- Pads the band of an exoskeleton's chest harness where it passes under the pilot's arm. His ribs are 324 mm across.
- Datum: body's middle in x, hip axis in y (forward positive), the band's mid-height.
- The band's inner face is flat in height, 82 mm tall. It runs straight at x 170 from y −47.5 to 48. Behind that it turns toward the back with a 92 mm radius, and ahead it turns toward the breastbone.
- The chest strap is riveted into the band on the front bend.
- Two 12 mm openings in the inner face, at y ±30, would mark the skin.
- Load: up to 250 N between trunk and harness, at worst all on one side.
- Two a year, one for each side; worn over a shirt for an hour at a time.

A strip of 8 mm foam fills the space between band and ribs: 170 − 8 = 162 mm from the middle, half of 324. It is cut flat and laid into the band, so it needs no forming.

The strip is 66 mm high. That leaves 8 mm of band free above and below, so its edges don't curl over the rim.

It covers the whole straight stretch, and with it both openings, and goes on 40° round the rear bend, where the ribs press as he leans back. At the front it stops where the bend begins, clear of the strap's rivets. Laid flat, it is about 157 mm long.

Seen from the side it covers about 66 × 150 mm, so 250 N on one pad is some 25 kPa. Its plain rectangular shape fits either side.

The part in CadQuery (millimetres):

```python
"""Chest pad."""

import math
import cadquery as cq

BEAM_Y = -203
BACK_T = 14
BEAM_W = 46
BEAM_GAP = 2
FORK = BEAM_W + 2 * BEAM_GAP
BACK_Y = BEAM_Y + FORK / 2  # rear face of the backplate
FRONT_Y = BACK_Y + BACK_T
PAD_T = 8
CHEST_HALF = 178
CHEST_R = (100, 70)
CHEST_FRONT = 118
BAND_SECTION = (42, 8, 16)
CHEST_BACK = FRONT_Y + BAND_SECTION[2] + 0.5

CHEST_PAD = (66, 50)  # width; where it begins on the rear corner, in degrees


def make_chest_pad():
    (width, start), r, y = CHEST_PAD, CHEST_R[0] - BAND_SECTION[1], CHEST_BACK + CHEST_R[0]
    x = CHEST_HALF - CHEST_R[0]
    front = CHEST_FRONT - CHEST_R[1]

    def on_corner(radius, degrees):
        a = math.radians(degrees)
        return (x + radius * math.cos(a), y + radius * math.sin(a))

    begin = start - 90
    return (
        cq.Workplane("XY")
        .moveTo(x + r, front)
        .lineTo(x + r, y)
        .threePointArc(on_corner(r, begin / 2), on_corner(r, begin))
        .lineTo(*on_corner(r - PAD_T, begin))
        .threePointArc(on_corner(r - PAD_T, begin / 2), (x + r - PAD_T, y))
        .lineTo(x + r - PAD_T, front)
        .close()
        .extrude(width / 2, both=True)
    )


result = make_chest_pad()
```
